Two spring fingers take 100 A from the swinging trunnion of a fuse holder to its fixed hinge, 50 A each; that makes 40,000 fingers a year. With the pivot axis as datum, the finger is riveted under a hinge flange whose underside is 30 mm above, by 3 mm rivets 31 and 41 mm behind.

It must press forward on the back of a round cam of 10 mm radius, centred 4 mm behind and 3 mm above the pivot. The cam turns with the holder, and contact must last through the first 40 degrees of swing. A stainless leaf 12 mm wide and 0.8 mm thick is riveted on below and behind the finger, and the pair presses with about 58 N. The free width is 13 mm, centred on the rivets. The place is outdoors but shielded by the hinge.

This finger is conductor and spring at once. At 12 x 1.2 mm it has 14.4 mm² and carries 3.5 A/mm².

The cam touches it about 26.4 mm below the flange leg. If it took the whole 58 N without the leaf, the stress would be 58 x 26.4 / (12 x 1.2² / 6) = 530 MPa. That is close to what hard phosphor bronze stands, so I use mill-hardened beryllium copper and silver-plate it for the sliding contact.

The shape is a plain angle, stamped from strip. One leg lies flat under the flange with two 3.2 mm holes and runs 6 mm past the rear rivet. The other hangs down behind the cam. The bend is wide, 6 mm inside, because hard strip cracks in a tight one. The leg ends 6 mm below the cam's centre, so the cam bears on a flat face and never on the cut edge. The corners are rounded to 2 mm.

The strip is bent through 80 degrees, because a square angle would miss the finger's main task: its face would only touch the closed cam, 14 mm behind the pivot, and press with nothing. In 40 degrees of swing the cam's back moves 2.9 mm forward, to 11.1 mm behind the pivot, so contact would be lost at once. The 80 degrees set the free leg 3.6 mm further forward at the height of the cam's centre. At 40 degrees of swing the cam then still holds it back by 0.5 mm, enough to cover a degree of error in the bend.

The leaf needs the same angle, so I ask its designer to bend it through 80 degrees too. Held at the front rivet, the finger gives about 14.6 N per millimetre and the 0.8 mm leaf 7 N, so the closed pair would press with 3.6 x 21.6 = 78 N. A leaf of 0.5 mm gives about 1.7 N per millimetre and brings the pair to 3.6 x 16.3 = 59 N, so I ask for that thickness as well.

The part in CadQuery (millimetres):

```python
"""Lower contact."""

import cadquery as cq

MID_Z, HALF_LENGTH = 225.5, 169.5  # height of the insulator's middle, and from there down to the flange's underside
LOW_Z = MID_Z - HALF_LENGTH
RIVET_PLAY = 0.2
PIVOT = (131, 0, 26)
DECK_Z = LOW_Z - PIVOT[2]
CAM = (-4, 3)
CAM_R = 10
FINGER_W = 12
FINGER_T = 1.2
FINGER_BACK = -47
FINGER_RIVETS = (-41, -31)
BEND_R = 7.2
BEND = 80  # degrees; the free leg leans forward, and the closed cam presses it back

t = FINGER_T
tip = CAM[1] - 6
x = CAM[0] - CAM_R  # the closed cam's back
leg = cq.Plane.XZ().rotated((0, 0, -BEND))  # its x runs down the free leg, its y out of the front face
centre = cq.Vector(x - BEND_R, 0, DECK_Z - BEND_R)
outer = centre + leg.yDir * BEND_R  # the bend runs into the leg here
inner = centre + leg.yDir * (BEND_R - t)
leg_l = (tip - outer.z) / leg.xDir.z

# A strip bent in XZ, with rounded corners at its ends.
strip = (
    cq.Workplane("XZ")
    .moveTo(FINGER_BACK, DECK_Z)
    .lineTo(x - BEND_R, DECK_Z)
    .tangentArcPoint((outer.x, outer.z), relative=False)
    .polarLine(leg_l, -BEND)
    .polarLine(t, 270 - BEND)
    .lineTo(inner.x, inner.z)
    .tangentArcPoint((x - BEND_R, DECK_Z - t), relative=False)
    .lineTo(FINGER_BACK, DECK_Z - t)
    .close()
    .extrude(FINGER_W / 2, both=True)
    .edges("|Z and <X")
    .fillet(2)
    .faces("<Z")
    .edges("not |Y")
    .fillet(2)
)

result = (
    strip.copyWorkplane(cq.Workplane("XY", origin=(0, 0, DECK_Z)))
    .pushPoints([(rivet_x, 0) for rivet_x in FINGER_RIVETS])
    .hole(3 + RIVET_PLAY)
)
```
